- One side of the turning fork of a small pan-tilt camera head. It grips half of the pan servo and carries the tilt servo's horn.
- Datum: the pan axis, at the seat of the pan servo's ears; x forward, y left, z up. This part lies at negative y.
- Pan servo: case from x = −16.7 to 6.1, y = ±6.1 mm. Ears 32.3 mm long, centred on the case, from z = −2.5 to 0.
- Opposite half: meets this one near y = 0. It brings two 2 mm tapping screws at x = −19.9 and 9.4, z = 2.7, each in a hollow dowel 3.7 mm across that reaches y = −1.45.
- Tilt axis: along y, at x = 19, z = 23.5. The horn has a 7 mm hub and one arm pointing rearward, 1.5 mm thick, with its outer face at y = −17 and a 1.4 mm screw 11.5 mm from the axis, in a 1.5 mm hole.
- The camera's cradle swings forward and down by 125°, its plate 6.3 mm from the tilt axis. The tilt servo turns with it, inside this arm: its case reaches y = −9.3, and its round gear housings reach y = −13.3 within 9.2 mm of the axis.
- Stall torque 0.15 N m; 3,000 a year.

A collar for one servo, an arm for another and screw bosses make a shape for a mould. PA6 is tough in thin arms and takes tapping screws well.

The collar has a groove for the servo's ears and 3.4 mm of wall beside the case. It stops 0.15 mm short of the middle plane, so the screws squeeze the servo before the halves can touch. Bores of 3.8 mm receive the dowels.

A sloping shoulder leads out to the arm, 2.5 mm thick. The arm reaches the tilt axis from behind and below, since the cradle sweeps the space in front. Its end has a radius of 5.5 mm, inside the plate's 6.3 mm.

The horn lies in a pocket of its own outline with 0.1 mm of play and a raised rim. The torque of 0.15 N m at 11.5 mm is 13 N. The small screw takes it first, as it has only 0.05 mm of play a side in the horn; on a core of about 1 mm that is 17 MPa in shear, little for steel. The walls stand behind it if it gives. The screw also keeps the horn in, and bites in a boss on the inner side, which clears the tilt servo's gear housing by 0.5 mm. A window lightens the arm, and two ribs back the shoulder.

The model, in FreeCAD:

```python
"""Right yoke."""

import math
import FreeCAD as App
import Part
from FreeCAD import Vector

DRAFT = 1
LEAD_IN = 0.4
SHUT_OFF = 4  # the lean of an edge beside which the mould's halves shut on each other
PILOT = 1.6
SERVO_X = (-16.7, 6.1)
SERVO_W = 12.2
SERVO_EARS = 32.3
EAR_T = 2.5
SERVO_MID = sum(SERVO_X) / 2
HORN_TOP, HORN_T, HORN_HUB, HORN_TIP = 14.5, 1.5, 7, 4
ARM_SCREW = 11.5
HORN_END = 2.5
HORN_PILOT = 1.1
HORN_BOSS = 3.6
HORN_BITE = 4.6
YOKE_X, COLLAR_HALF, COLLAR_Z, YOKE_SCREWS = (-23, 12.5), 9.5, (-4.2, 5.4), [(-19.9, 2.7), (9.4, 2.7)]
SHOULDER_Y, SHOULDER_Z = 7.5, 4.1  # where the shoulder leaves the collar's top, and its side
YOKE_GAP, SEAT_PLAY = 0.3, 0.2  # the halves stay apart, so that their screws squeeze the servo
DOWEL_D, DOWEL_L, DOWEL_PLAY = 3.7, 1.6, 0.1  # a hollow dowel round each screw locates the left half in the right
ARM_T = 2.5
RIGHT_ARM_Y = 14
ARM_Z = 9.5
ARM_END_R = 5.5
TILT_X = 19
TILT_Z = 23.5
TILT_SERVO_Y = -2.5


def about(size, middle=0):
    return middle - size / 2, middle + size / 2


def slope(height, angle=DRAFT):
    return abs(height) * math.tan(math.radians(angle))


def rod(d, start, end, taper=0):
    """A round bar from start to end; taper is what its radius loses on the way."""
    start = Vector(*start)
    way = Vector(*end) - start
    if taper:
        return Part.makeCone(d / 2, d / 2 - taper, way.Length, start, way)
    return Part.makeCylinder(d / 2, way.Length, start, way)


def outline(points):
    points = [Vector(*p) for p in points]
    return Part.Face(Part.makePolygon(points + points[:1]))


def panel(y, u, v, grow=0):
    """A rectangle across y, from u[0] to u[1] in x and v[0] to v[1] in z."""
    left, right, low, high = u[0] - grow, u[1] + grow, v[0] - grow, v[1] + grow
    return outline([(left, y, low), (right, y, low), (right, y, high), (left, y, high)])


def drafted(u, v, start, end, angle):
    """A block from y = start to y = end, whose sides spread by angle on the way."""
    sections = [panel(start, u, v), panel(end, u, v, slope(end - start, angle))]
    return Part.makeLoft([s.OuterWire for s in sections], True, True)


def collar_section(arm_y):
    """Collar and sloping shoulder of a yoke half, in y and z; the first and last corners face the other half."""
    (low, high), joint = COLLAR_Z, YOKE_GAP / 2
    return [(-joint, high), (-SHOULDER_Y, high + slope(SHOULDER_Y - joint, SHUT_OFF)), (-arm_y, ARM_Z + 1), (-arm_y - ARM_T, ARM_Z + 1), (-arm_y - ARM_T, ARM_Z),
            (-COLLAR_HALF, SHOULDER_Z), (-COLLAR_HALF, low + slope(COLLAR_HALF - joint, SHUT_OFF)), (-joint, low)]


def yoke_half(arm_y):
    """Lies on -y; z = 0 is the seat of the pan servo's ears."""
    rear, front = YOKE_X
    knee = TILT_X - ARM_SCREW - HORN_END
    collar = outline([(rear, y, z) for y, z in collar_section(arm_y)]).extrude(Vector(-2 * rear, 0, 0))
    collar = collar.common(drafted(YOKE_X, (-TILT_Z, TILT_Z), 0, -arm_y - ARM_T, -DRAFT))

    inset = slope(arm_y + ARM_T)
    through = Vector(0, -ARM_T, 0)
    arm = outline([(rear + inset, -arm_y, ARM_Z + 0.5), (front - inset, -arm_y, ARM_Z + 0.5),
                   (front - inset, -arm_y, TILT_Z), (knee - 1.5, -arm_y, TILT_Z + 2.5)]).extrude(through)
    arm = arm.fuse(horn_outline(-arm_y, ARM_END_R - HORN_HUB / 2).extrude(through))
    window = outline([(-12, -arm_y, ARM_Z + 1.5), (front - 5.5, -arm_y, ARM_Z + 1.5),
                      (front - 5.5, -arm_y, TILT_Z - 4), (knee - 2.5, -arm_y, TILT_Z - 4)]).extrude(through)
    window = window.makeFillet(0.8, [e for e in window.Edges if e.BoundBox.YLength > ARM_T / 2])
    arm = arm.cut(window)

    ribs = []
    for x in (-12, 2):  # ribs under the shoulder
        rib = outline([(x - 0.6, 0.5 - COLLAR_HALF, 1), (x - 0.6, 0.5 - COLLAR_HALF, 5.5), (x - 0.6, -COLLAR_HALF - 3, 6.8)])
        ribs.append(rib.extrude(Vector(1.2, 0, 0)))
    half = collar.multiFuse([arm] + ribs).removeSplitter()

    floor = -SERVO_W / 2
    case_z, ears_z = (COLLAR_Z[0] - 1, COLLAR_Z[1] + 1), (-EAR_T - SEAT_PLAY, 0)
    case_w = SERVO_X[1] - SERVO_X[0]
    half = half.cut(drafted(about(case_w + SEAT_PLAY, SERVO_MID), case_z, floor, 0, DRAFT))  # SG90 case
    half = half.cut(drafted(about(SERVO_EARS + 2 * SEAT_PLAY, SERVO_MID), ears_z, floor, 0, DRAFT))  # its ears
    mouth = -YOKE_GAP / 2 - LEAD_IN
    half = half.cut(drafted(about(case_w + 2 * SEAT_PLAY - 0.1, SERVO_MID), case_z, mouth, mouth + LEAD_IN + 0.1, 45))
    half = half.cut(drafted(about(SERVO_EARS, SERVO_MID), ears_z, mouth, mouth + LEAD_IN + 0.1, 40))
    return half


def horn_outline(y, margin=0):
    """The tilt servo's horn across y: its hub, and its arm towards -x."""
    hub, tip, reach = HORN_HUB / 2 + margin, HORN_TIP / 2 + margin, ARM_SCREW + HORN_END - HORN_TIP / 2
    # the arm's edge runs from (0, hub - 0.2) to (reach, tip) and leaves the hub's circle at t
    rise = tip - hub + 0.2
    a, b, c = reach ** 2 + rise ** 2, (hub - 0.2) * rise, (hub - 0.2) ** 2 - hub ** 2
    t = (-b + math.sqrt(b ** 2 - a * c)) / a
    neck_x, neck_z = t * reach, hub - 0.2 + t * rise

    def at(x, z):
        return Vector(TILT_X - x, y, TILT_Z + z)

    return Part.Face(Part.Wire([
        Part.Arc(at(neck_x, neck_z), at(-hub, 0), at(neck_x, -neck_z)).toShape(),
        Part.LineSegment(at(neck_x, -neck_z), at(reach, -tip)).toShape(),
        Part.Arc(at(reach, -tip), at(reach + tip, 0), at(reach, tip)).toShape(),
        Part.LineSegment(at(reach, tip), at(neck_x, neck_z)).toShape(),
    ]))


face = HORN_TOP - TILT_SERVO_Y
boss_end = HORN_T + HORN_BITE - face
yoke = yoke_half(RIGHT_ARM_Y)
yoke = yoke.fuse(horn_outline(-RIGHT_ARM_Y - ARM_T, 1.3).extrude(Vector(0, -0.8, 0))).removeSplitter()
yoke = yoke.cut(horn_outline(HORN_T - face, 0.1).extrude(Vector(0, -3, 0)))
yoke = yoke.cut(Part.makeLoft([horn_outline(-face - out, 0.05 + out).OuterWire for out in (0, LEAD_IN)], True, True))
yoke = yoke.fuse(rod(HORN_BOSS, (TILT_X - ARM_SCREW, -RIGHT_ARM_Y, TILT_Z), (TILT_X - ARM_SCREW, boss_end, TILT_Z), 0.1))
for x, d in ((TILT_X, HORN_HUB + 0.2), (TILT_X - ARM_SCREW, HORN_PILOT)):
    yoke = yoke.cut(rod(d, (x, boss_end, TILT_Z), (x, -face, TILT_Z)))
for x, z in YOKE_SCREWS:
    yoke = yoke.cut(rod(PILOT + 0.1, (x, 0, z), (x, 1.5 - COLLAR_HALF, z), 0.08))
    yoke = yoke.cut(rod(DOWEL_D + DOWEL_PLAY, (x, 0, z), (x, -DOWEL_L - 0.1, z), slope(DOWEL_L)))

result = yoke.removeSplitter()
Part.show(result)
```
